One motor moves both ends of the laser cutter's gantry, through two toothed belts. This shaft carries the drive across the machine. The gantry must repeat within 0.1 mm, so the far belt may lag the near one by only a small part of that.

Positions along the axis, from the middle of the left belt:
- Belts at 0 and 704 mm, on pulleys of 8 mm bore and 9.55 mm pitch radius. Each pulley reaches 6.4 mm inward, and its clamping hub 13.9 mm outward.
- Bearings of 8 mm bore and 5 mm width, centred at -31.9 and 735.9. Their inner rings are glued to the shaft.
- The coupling's clamping hub, 8 mm bore, from 749 to 759. The motor's own shaft begins at 762.5.

At peak the belts pull 125 N together, half on each, and the shaft turns at up to 400 rpm. Some smoke reaches it. We need 15,000 a year.

Twist decides this shaft, not strength. The far belt takes 62 N x 9.55 mm = 0.59 N m. Over 704 mm, a plain 8 mm bar would twist by 0.013 rad, and that belt would lag 0.12 mm. That alone breaks the 0.1 mm target.

Pulleys, bearings and coupling all have 8 mm bores, so only the part between the pulleys can be thicker. I make it 16 mm, which is 16 times as stiff, and run it for 690 mm, to within 0.7 mm of each pulley. With the short thin ends included, the lag falls to about 0.01 mm.

The ends are 7.98 mm, 46 mm long on the left and 63 mm on the motor's side. Bending there is 62 N x 32 mm = 2.0 N m, or about 40 MPa before pretension, which is low for C45.

It is sawn from bright bar, turned and ground at its ends for bearings and hubs, and oiled against rust.

CAD program (build123d, mm):

```python
"""Cross shaft, along +Z from its left end at Z = 0; the middle of the left belt is at Z = 39."""

import math
from build123d import *

PARTITION_X = 390
BED_X = -40
Y_SPAN = 385
SHAFT_D = 8
SHAFT_BODY = 16
Y_BELT_IN = 33
MACHINE = Location()
SIDES = (-1, 1)
Y_BELTS_X = [BED_X + s * (Y_SPAN - Y_BELT_IN) for s in SIDES]


def outline(points):
    """A flat face through (u, v) or (u, v, corner radius)."""
    corners = []
    for before, p, after in zip(points[-1:] + points[:-1], points, points[1:] + points[:1]):
        here = Vector(p[0], p[1])
        if len(p) < 3 or not p[2]:
            corners.append([here])
            continue
        a, b = ((Vector(q[0], q[1]) - here).normalized() for q in (before, after))
        half = math.radians(a.get_angle(b)) / 2
        corners.append([here + a * (p[2] / math.tan(half)), here + (a + b).normalized() * (p[2] / math.sin(half) - p[2]), here + b * (p[2] / math.tan(half))])
    edges = []
    for this, following in zip(corners, corners[1:] + corners[:1]):
        if len(this) == 3:
            edges.append(Edge.make_three_point_arc(*this))
        if (following[0] - this[-1]).length > 1e-6:
            edges.append(Edge.make_line(this[-1], following[0]))
    return Face(Wire(edges))


def revolved(points):
    return Solid.revolve(Plane.XZ * outline(points), 360, Axis.Z)


def turned(points, place=MACHINE, mode=Mode.ADD):
    """A profile of (r, z), revolved about the z axis of place."""
    add(place * revolved(points), mode=mode)


SHAFT_X0, SHAFT_X1 = BED_X - Y_SPAN - 6, PARTITION_X - 22
SHAFT_FIT = SHAFT_D - 0.02
SHAFT_SHOULDERS = [x - s * 7 - SHAFT_X0 for s, x in zip(SIDES, Y_BELTS_X)]  # just inside the pulleys

r, body, end, (a, b) = SHAFT_FIT / 2, SHAFT_BODY / 2, SHAFT_X1 - SHAFT_X0, SHAFT_SHOULDERS
with BuildPart() as shaft:
    turned([(0, 0), (r - 0.5, 0), (r, 0.5), (r, a), (body - 0.5, a), (body, a + 0.5), (body, b - 0.5), (body - 0.5, b), (r, b), (r, end - 0.5), (r - 0.5, end), (0, end)])

result = shaft.part
```
